The moving plate of a vertical lift in a polishing rig; two a year. Heights are from its lower edge, widths from its middle, depths forward from the guide blocks' faces.
- Guide blocks: four, 34 x 62 mm, at ±55 and heights 35 and 155, each with M4 threads at ±13, ±13.
- Nut block on the lift screw: its face is 21 mm forward, with M5 threads at ±23, heights 86 and 108, reached from the front. The nut and a load cell stand on it, 50 mm wide, and reach 18 mm forward.
- The screw's lower bearing support is fixed, 60 mm wide, and reaches 15 mm forward. At the bottom of the stroke it stands beside the slide's lowest 13 mm.
- On the front: a tool arm with M6 screws at ±70, heights 10 and 105, and an air valve with M4 screws at ±24, height 157.
- Load: 235 N upwards on the tool, 196 mm forward.

The lift screw runs almost in the plane of the guide blocks' faces, which keeps the head shallow but puts nut and bearing support in the slide's way. So I mill a channel down the back, 66 mm wide and 21 mm deep. Its floor is the nut block's seat. The 60 mm support passes with 3 mm at each side and 6 mm in front.

The plate is 160 x 190 mm and 36 mm thick, which leaves a 15 mm web over the channel. The tool's 46 N·m doesn't cross that web: the arm's screws at ±70 sit in the full-thickness strips that bear on the blocks at ±55. Over 120 mm between blocks it makes 384 N, shared by two.

It is 6061, milled from both sides. The block screws are sunk 10 mm and the nut screws 5.5 mm, so the arm lies flat over them. The arm's threads are 17 mm deep.

CAD program (OpenSCAD, mm):

```openscad
/*
Slide. Its origin lies on the face that bears on the blocks, at mid-width and 12 mm above the lower edge; the front faces -y.
The channel clears the nut and the screw's lower support.
*/

$fn = 96;
eps = 0.01;

function grid(us, vs) = [for (u = us, v = vs) [u, v]];
function corners(u, v) = grid([-u, u], [-v, v]);
function moved(points, du, dv) = [for (p = points) p + [du, dv]];

// [thread, diameter]
CLEARANCE = [[4, 4.5], [5, 5.5]];
COUNTERBORE = [[4, 8], [5, 10]];

Z_GUIDE_HOLES = corners(13, 13);  // size 15 rail
NUT_BLOCK_L = 40;
Z_RAIL_X = 55;
Z_BLOCKS = [23, 143];
SLIDE_W = 160;
SLIDE_T = 36;
SLIDE_Z = [-12, 178];
CHANNEL_W = 66;
CHANNEL_D = 21;
Z_BLOCK_SCREWS = [for (b = grid([-Z_RAIL_X, Z_RAIL_X], Z_BLOCKS), h = Z_GUIDE_HOLES) b + h];
Z_NUT_TOP = 105;
Z_NUT_SCREWS = corners(23, 11);
ARM_SCREWS = grid([-70, 70], [10, 105]);
VALVE_Z = 145;
VALVE_SCREWS = grid([-24, 24], [0]);

Z_NUT_HOLES = moved(Z_NUT_SCREWS, 0, Z_NUT_TOP - NUT_BLOCK_L / 2);

module block(x0, x1, y0, y1, z0, z1) {
    translate([x0, y0, z0])
        cube([x1 - x0, y1 - y0, z1 - z0]);
}

// Holes from the front face, at [x, z] points.
// A tapped hole has its thread's major diameter.
module holes(d, points, depth) {
    for (p = points)
        translate([p[0], -SLIDE_T - eps, p[1]])
            rotate([-90, 0, 0])
                cylinder(d = d, h = depth + eps);
}

module counterbores(m, points, depth, sink) {
    holes(lookup(m, CLEARANCE), points, depth);
    holes(lookup(m, COUNTERBORE), points, sink);
}

difference() {
    block(-SLIDE_W / 2, SLIDE_W / 2, -SLIDE_T, 0, SLIDE_Z[0], SLIDE_Z[1]);
    block(-CHANNEL_W / 2, CHANNEL_W / 2, -CHANNEL_D, eps, SLIDE_Z[0] - eps, SLIDE_Z[1] + eps);
    counterbores(4, Z_BLOCK_SCREWS, SLIDE_T + eps, 10);
    counterbores(5, Z_NUT_HOLES, SLIDE_T - CHANNEL_D + eps, 5.5);
    holes(6, moved(ARM_SCREWS, 0, SLIDE_Z[0]), 17);
    holes(4, moved(VALVE_SCREWS, 0, VALVE_Z), SLIDE_T - CHANNEL_D + eps);
}
```
